A stored motorcycle ramp must not rattle or chafe on the steel bracket that holds up one of its rails. The bracket's tip is a 25 x 25 x 3 mm angle with one leg flat on top. The ramp's rail is 25 mm wide and crosses it from 19.5 to 44.5 mm in from the tip. The bracket's top is 2 mm lower than the ramp's other resting place, and the cover has to make up that difference. It carries only part of a 4.1 kg ramp, but it sits in sun, frost and road salt, and people brush past the sharp tip. It must not work its way off; 8,000 a year.

Sun and frost point to EPDM, which stands up to weather and ozone. The cover is a moulded sleeve that follows the angle's L shape and is pushed on and glued.

The wall is 2 mm, because that is the height missing under the ramp's rail, and I keep it the same all round so that the rubber cures evenly. The sleeve is 50 mm deep, so the rail lies on rubber across its full width with 5.5 mm to spare. The outer end is closed by another 2 mm, which covers the cut edge of the steel, and the outside corners along the sleeve come out rounded. The rim of the closed end stays square, which does no harm in soft rubber.

The inside has the angle's own size, with no clearance, so the sleeve grips as well as sticks. It has no undercut: the mould parts at the mouth, and an L-shaped blade forms the inside and draws straight out. The blade's inner corner has a 3.5 mm radius, because a rolled angle has a root radius of about 3.5 mm there, which would push the rubber of a sharp-cornered sleeve out by 0.414 x 3.5 = 1.45 mm. The sleeve's outside has a 1.5 mm radius at the same corner, which keeps the wall at 2 mm.

The model, in CadQuery:

```python
"""Protector. A rubber sleeve, closed at one end, for the tip of a ramp support.

The steel's tip is at x = 0 and the sleeve's mouth at x = 50. In use the -Y side is on top.
"""

import cadquery as cq

ANGLE, ANGLE_WALL = 25, 3
ROOT_R = 3.5  # in the rolled angle's inner corner
SLEEVE_LENGTH, SLEEVE_WALL = 50, 2

ANGLE_PROFILE = [
    (0, 0),
    (ANGLE, 0),
    (ANGLE, ANGLE_WALL),
    (ANGLE_WALL, ANGLE_WALL),
    (ANGLE_WALL, ANGLE),
    (0, ANGLE),
]


def angle_bar(length):
    root = cq.NearestToPointSelector((length / 2, ANGLE_WALL, ANGLE_WALL))
    return cq.Workplane("YZ").polyline(ANGLE_PROFILE).close().extrude(length).edges(root).fillet(ROOT_R)


OUTER_ROOT = ANGLE_WALL + SLEEVE_WALL

sleeve = (
    cq.Workplane("YZ", origin=(-SLEEVE_WALL, 0, 0))
    .polyline(ANGLE_PROFILE)
    .close()
    .offset2D(SLEEVE_WALL)
    .extrude(SLEEVE_LENGTH + SLEEVE_WALL)
    .edges(cq.NearestToPointSelector((SLEEVE_LENGTH / 2, OUTER_ROOT, OUTER_ROOT)))
    .fillet(ROOT_R - SLEEVE_WALL)  # keeps the wall even round the root
    .cut(angle_bar(SLEEVE_LENGTH))
)

result = sleeve
```
